A leaf spring 0.45 mm thick, with a 2.1 mm hole, lies on the flat inner face of a small plier's handle. It must be held down there and still turn half a turn by thumb, year after year, without its fixing working loose. The handle is 3.05 mm thick at that point and has an M2 x 0.4 hole tapped right through, countersunk at 90 degrees to 2.5 mm at both ends. In use the spring levers up against whatever holds it with about 25 N, some 2 mm off the hole's axis. Fingers press on the handle's outer face, which is rounded across its width and must stay smooth, and thumbs brush the inner side. The tool is sterilised in steam at 134 °C. Yearly need: 120,000.

The spring must turn while its fixing stays put, so the screw locks in the handle and not against the leaf. It is run down, eased back until there is 0.47 mm under the head for the 0.45 mm leaf, and its end is peened into the outer countersink. The end spreads to 2.5 mm and can't unscrew. Left flat, it would be flush only along the middle of the handle's rounded outer face, and its sides would stand about 0.07 mm proud under the fingers. So after peening it is ground and polished down to the handle's curve, which has a radius of 11 mm there. That leaves the end 2.5 mm wide along the handle and nearly 2.4 mm across it, still too wide for the 2 mm hole.

Peening needs a soft metal, and steam a stainless one: 304, cold headed, slotted and thread rolled.

The head is 4 mm across, which leaves a ring nearly 1 mm wide round the leaf's hole. It is 1.5 mm high with its rim rounded to 1 mm, so it doesn't scratch a thumb. The slot is 0.5 mm wide and 0.7 mm deep and leaves 0.8 mm of head below it. The plain 2 mm neck gives the leaf 0.1 mm of play to turn.

The model, in FreeCAD:

```python
"""Spring screw."""

import FreeCAD as App
import Part
from FreeCAD import Vector

LEAF_T = 0.45
SCREW_HEAD, SCREW_HEAD_H, SCREW_DOME_R, SLOT_W, SLOT_DEPTH = 4, 1.5, 1, 0.5, 0.7
THREAD = 2
THREAD_L = 3.05
EASE = 0.02                                 # the screw is run down on the leaf and eased back until this swivels
MOUTH = 2.5                                 # countersinks: one clears the thread's run-out, in the other the screw's end is peened
END_R = 11                                  # the handle's outer curve, to which the peened end is ground; the slot is drawn across the handle
OVER = 0.2                                  # the end is this much too long before grinding
UNDER_HEAD = LEAF_T + EASE

core, flare, crown = THREAD / 2, MOUTH / 2, UNDER_HEAD + SCREW_HEAD_H

dome_start = Vector(SCREW_HEAD / 2, 0, crown - SCREW_DOME_R)
dome_end = Vector(SCREW_HEAD / 2 - SCREW_DOME_R, 0, crown)
dome_centre = Vector(dome_end.x, 0, dome_start.z)
dome_mid = dome_centre + Vector(1, 0, 1).normalize() * SCREW_DOME_R

outline = Part.makePolygon([
    dome_end,
    Vector(0, 0, crown),
    Vector(0, 0, -THREAD_L - OVER),
    Vector(flare + OVER, 0, -THREAD_L - OVER),
    Vector(core, 0, flare - core - THREAD_L),
    Vector(core, 0, UNDER_HEAD),
    Vector(SCREW_HEAD / 2, 0, UNDER_HEAD),
    dome_start,
])
dome = Part.Arc(dome_start, dome_mid, dome_end).toShape()
profile = Part.Face(Part.Wire(outline.Edges + [dome]))
screw = profile.revolve(Vector(0, 0, 0), Vector(0, 0, 1), 360)

slot = Part.makeBox(2 * SCREW_HEAD, SLOT_W, 2 * SLOT_DEPTH,
                    Vector(-SCREW_HEAD, -SLOT_W / 2, crown - SLOT_DEPTH))

handle = Part.makeCylinder(END_R, 2 * SCREW_HEAD,
                           Vector(0, -SCREW_HEAD, END_R - THREAD_L), Vector(0, 1, 0))

result = screw.cut(slot).common(handle)
Part.show(result)
```
